We need the lid for a removable battery pack. The pack drops into a box on a powered leg, and its lid then forms part of the box's top, so the two surfaces should run on as one. Ten a year.

Datum is the open rim of the pack's case.
- The case is 41 mm from back to front and 55.5 mm across outside, with 3 mm corners and 1.6 mm walls. The cells end 1 mm below the rim.
- The box's top lies 6.5 mm above the rim. At the back it falls on a 12 mm radius, whose centre line is 9 mm in from the case's rear face and 5.5 mm below the rim. Along the left side an 8 mm edge round starts 1.5 mm inside the case.

The wearer presses on the lid with a thumb, about 50 N, to plug the pack in. It is never opened in use.

A top that follows two curves of the box, in ten pieces a year, is a job for printing. PA12 is tough enough for a thumb and for a dropped pack.

The plan matches the case, 41 × 55.5 mm with 3 mm corners, and the upper surface is the box's own. The lid is 6.5 mm high over most of its area and thins toward the rear edge.

A lip under it reaches 0.5 mm into the case and ends 0.5 mm above the cells. It stands 0.15 mm off the walls, so it places the lid while the glue sets. Glue is enough, as nobody opens the pack.

The lip is no deeper because of the cells. A 0.9 mm lip would leave 0.1 mm over them. Printed parts and batteries vary by more, so it could land on the cells before the lid meets the rim, and the thumb would then press on them. Try each lid dry before gluing it: it must sit on the rim all round.

The underside is hollowed to 4 mm above the rim. That saves weight and leaves a roof of 2.5 mm under the thumb, thinning to 1.8 mm at the rear, carried by the solid edge all round.

CAD program (OpenSCAD, mm):

```openscad
// Pack lid, drawn where it lies in the box: X to the front, Y up, Z to the right. The case's rim is at Y = 99.5 (PACK_LID).

$fn = 96;

BOX_W = 42;
BOX_EDGE = 8;
BOX_TOP = [[19, 94, 12], [-12, 94, 12]];  // the outline's upper corners: x, y, r
PACK_U = [-21, 20];
PACK_Z = [-35.5, 20];
PACK_LID = 99.5;
PACK_WALL = 1.6;
eps = 0.01;

// A rectangle whose corners are rounded.
module panel(x0, x1, y0, y1, r) {
    translate([x0 + r, y0 + r])
        offset(r = r)
            square([x1 - x0 - 2 * r, y1 - y0 - 2 * r]);
}

// Extrudes a plan, drawn with Z across and X up the page, upwards from height y.
module upright(y, height) {
    translate([0, y, 0])
        rotate([-90, -90, 0])
            linear_extrude(height)
                children();
}

// The top of the box, with its rounded edges.
module box_body() {
    hull()
        for (c = BOX_TOP)
            translate([c[0], c[1], 0])
                rotate_extrude()
                    intersection() {
                        offset(r = BOX_EDGE)
                            square([2 * (c[2] - BOX_EDGE), 2 * (BOX_W - BOX_EDGE)], center = true);
                        translate([0, -BOX_W])
                            square([c[2], 2 * BOX_W]);
                    }
}

// The pack seen from above.
module pack_plan(grow = 0) {
    panel(PACK_Z[0] - grow, PACK_Z[1] + grow, PACK_U[0] - grow, PACK_U[1] + grow, 3 + grow);
}

module lid() {
    difference() {
        union() {
            intersection() {
                upright(PACK_LID, 10) pack_plan();
                box_body();
            }
            // the lip stays 0.5 clear of the cells
            upright(PACK_LID - 0.5, 0.5 + eps) pack_plan(-PACK_WALL - 0.15);
        }
        // for lightness
        upright(PACK_LID - 1, 5) panel(-32, 16.5, -16, 17, 2);
    }
}

lid();
```
